Joins a quadcopter's propeller to its steel shaft. Heights are from the top face of the upper bearing, z = 0.

1. Shaft: 2 mm up to z = 6.9, then 1.8 mm to its end at z = 13.4, with a 0.3 mm chamfer. A knurl, 1.9 mm over its crests, runs from z = 7.9 to 12.9.
2. At mid play there must be 0.1 mm between this piece and the bearing, set without a gauge.
3. Propeller: foot at z = 9.4. Its socket is 4.62 mm across with flats 3.82 mm apart at the foot, narrows upward by 0.6° a side and is 10 mm deep.
4. A 1.7 mm thread-forming screw comes down through the propeller; its tip reaches z = 15.6. The user may undo it.
5. The shell's hole round the piece is 8.4 mm.
6. Torque 8 mN m in either direction, lift 0.6 N.

Quantity: 400,000 a year.

Torque comes in either direction, so it must not depend on the screw. A spigot 4.5 mm across with flats 3.7 mm apart at its root, 9.8 mm long and tapered like the socket, drives the propeller with 0.12 mm of play. The screw only holds the propeller down.

Below the spigot the body is about 5 mm across, well inside the shell's hole. Its shoulder carries the propeller's foot. A spigot of 10 mm, as long as the socket is deep, may touch with its end first and hold the foot off the shoulder, so the spigot is 0.2 mm shorter.

The socket is 13.3 mm deep. Pressed until its floor meets the shaft's end, the piece stops 0.1 mm above the bearing by itself. The upper 6 mm of the socket is 1.74 mm wide and grips the knurl; below that it opens to guide the 2 mm shaft. A 1 mm hole through the floor lets trapped air out.

Above a 1.4 mm floor, a 1.35 mm pilot takes the screw and ends clear of its tip.

Acetal is tough enough for the press fit and slides on the bearing at rest. It is injection moulded, with two core pins that meet at the floor.

The part in CadQuery (millimetres):

```python
"""Propeller adapter. Its lower face is z = 0, which lies 0.1 above the bearing's top face at mid play.

TUBE_TOP, SHAFT_Z, ADAPTER_Z and STEM_Z are heights in the craft, where the bearing's top face is at 13.6.
"""

import math
import cadquery as cq

DRAFT = 0.6
LARGE_PILOT = 1.35
KNURL_FIT = 0.06
TUBE_TOP = 13
SHAFT_D, SHAFT_END_D, SHAFT_L, SHAFT_Z, SHAFT_CHAMFER = 2, 1.8, 31, -4, 0.3  # the thin ends let the knurls pass the bushes
BUSH_FLANGE_T = 0.6
END_PLAY = 0.2
ADAPTER_Z, ADAPTER_D, ADAPTER_GRIP = TUBE_TOP + BUSH_FLANGE_T + END_PLAY / 2, 5, 6
ADAPTER_SOCKET = SHAFT_Z + SHAFT_L - ADAPTER_Z  # the shaft's end stops on its floor, which sets the end play
ADAPTER_FLOOR, ADAPTER_VENT = 1.4, 1
KEY_D = 4.5
KEY_FLATS = 3.7
KEY_L = 9.8  # 0.2 less than the propeller's socket, so that the shoulder carries the foot
STEM_Z = 23


def slope(degrees):
    return math.tan(math.radians(degrees))


def peg(d, x, y, z0, z1, draft=DRAFT):
    """A round boss or core pin, d across at z0 and wider by its draft toward z1."""
    height = abs(z1 - z0)
    return cq.Workplane(obj=cq.Solid.makeCone(
        d / 2, d / 2 + height * slope(draft), height, cq.Vector(x, y, z0), cq.Vector(0, 0, z1 - z0)
    ))


def key(play, z):
    """The flatted spigot that drives the propeller, from z up."""
    r, y = (KEY_D + play) / 2, (KEY_FLATS + play) / 2
    x = math.sqrt(r**2 - y**2)
    return (
        cq.Workplane("XY", origin=(0, 0, z))
        .moveTo(-x, -y)
        .lineTo(x, -y)
        .threePointArc((r, 0), (x, y))
        .lineTo(-x, y)
        .threePointArc((-r, 0), (-x, -y))
        .close()
        .extrude(KEY_L, taper=DRAFT)
    )


shoulder = STEM_Z - ADAPTER_Z
cone = SHAFT_CHAMFER - KNURL_FIT / 2
adapter = (
    peg(ADAPTER_D - 0.1, 0, 0, shoulder, 0)
    .union(key(0, shoulder))
    .faces(">Z").edges().chamfer(0.3)
    .cut(cq.Workplane("XY").circle((SHAFT_END_D - KNURL_FIT) / 2).extrude(ADAPTER_SOCKET - cone))
    .cut(peg(SHAFT_END_D - 2 * SHAFT_CHAMFER, 0, 0, ADAPTER_SOCKET, ADAPTER_SOCKET - cone, 45))
    .cut(peg(SHAFT_D - KNURL_FIT, 0, 0, ADAPTER_SOCKET - ADAPTER_GRIP, 0))
    .cut(peg(SHAFT_D, 0, 0, 0.4, 0, 30))
    .faces(">Z").workplane(origin=(0, 0, 0))
    .cboreHole(ADAPTER_VENT, LARGE_PILOT, shoulder + KEY_L - ADAPTER_SOCKET - ADAPTER_FLOOR)
)

result = adapter
```
